The user sets a kettle's temperature by turning this knob, which sits on an encoder shaft standing up through the base's deck. Heights count from the deck: the shaft is 6 mm across and ends at 12 mm, and from 5 mm up it has a flat that leaves 4.5 mm. Round it the deck has a spill rim, 11 mm across and 2 mm high, and is free for 20 mm from the axis. The kettle's handle sweeps overhead with its lowest point at 17 mm. Only finger torque acts, with clicks to be felt, and splashes are common. 100,000 are needed a year.

The handle sets the height. I make the dial 14.5 mm tall and let it stand 1 mm off the deck, so its top is at 15.5 mm and the handle passes 1.5 mm above. At 25 mm across it is easy to grip. It is moulded in ABS as a hollow cap with a 2 mm top and a skirt of about 2 mm, which hangs outside the spill rim.

A stem in the middle carries a D-shaped socket 6.5 mm deep, all of it on the flatted length. The socket is 0.05 mm clear of the shaft all round. Three small ribs stand 0.15 mm into the shaft's outline and crush as the dial is pushed on, which takes up the play without a screw. The outside tapers toward the top for draft, and the top edge has a 2.4 mm bevel.

The model, in FreeCAD:

```python
"""Dial. Its heights count from its lower edge, 1 mm above the deck; DECK and CONTROL_Z, the top of the encoder's board, count from the table."""

import math

import FreeCAD as App
import Part
from FreeCAD import Vector

DECK = 26
DIAL_D = 25
DIAL_H = 14.5
DIAL_GAP = 1
DIAL_BEVEL = 2.4
ENCODER_H = 6.5
SHAFT_D, SHAFT_L, SHAFT_FLAT, SHAFT_FLAT_L = 6, 15, 4.5, 7  # 11 mm encoder's flatted shaft
RIB_CRUSH = 0.15
CONTROL_Z = 16.5


def polar(r, angle):
    return r * math.cos(math.radians(angle)), r * math.sin(math.radians(angle))


def turned(outline):
    """A solid of revolution from (radius, height) corners."""
    points = [Vector(x, 0, z) for x, z in outline]
    face = Part.Face(Part.makePolygon(points + points[:1]))
    return face.revolve(Vector(0, 0, 0), Vector(0, 0, 1), 360)


r, socket = DIAL_D / 2, CONTROL_Z + ENCODER_H + SHAFT_L - DECK - DIAL_GAP
mouth, flat = socket - SHAFT_FLAT_L + 0.5, SHAFT_FLAT - SHAFT_D / 2
dial = turned([(0, DIAL_H), (r - 0.4 - DIAL_BEVEL, DIAL_H), (r - 0.4, DIAL_H - DIAL_BEVEL), (r, 0), (r - 2, 0), (r - 2.4, DIAL_H - 3.4),
               (r - 3.8, DIAL_H - 2), (4.45, DIAL_H - 2), (4.3, mouth), (0, mouth)])
rims = [e for e in dial.Edges if isinstance(e.Curve, Part.Circle) and e.CenterOfMass.z > DIAL_H - 3.5]
dial = dial.makeFillet(0.5, rims)

# D socket with three crush ribs
depth = socket - mouth
bore = Part.makeCylinder(SHAFT_D / 2 + 0.05, depth, Vector(0, 0, mouth))
bore = bore.cut(Part.makeBox(SHAFT_D, SHAFT_D, depth, Vector(-SHAFT_D / 2, flat + 0.05, mouth)))
ribs = [
    Part.makeCylinder(0.6, depth, Vector(*polar(d + 0.6 - RIB_CRUSH, a), mouth))
    for d, a in ((flat, 90), (SHAFT_D / 2, 210), (SHAFT_D / 2, 330))
]

result = dial.cut(bore.cut(ribs)).removeSplitter()
Part.show(result)
```
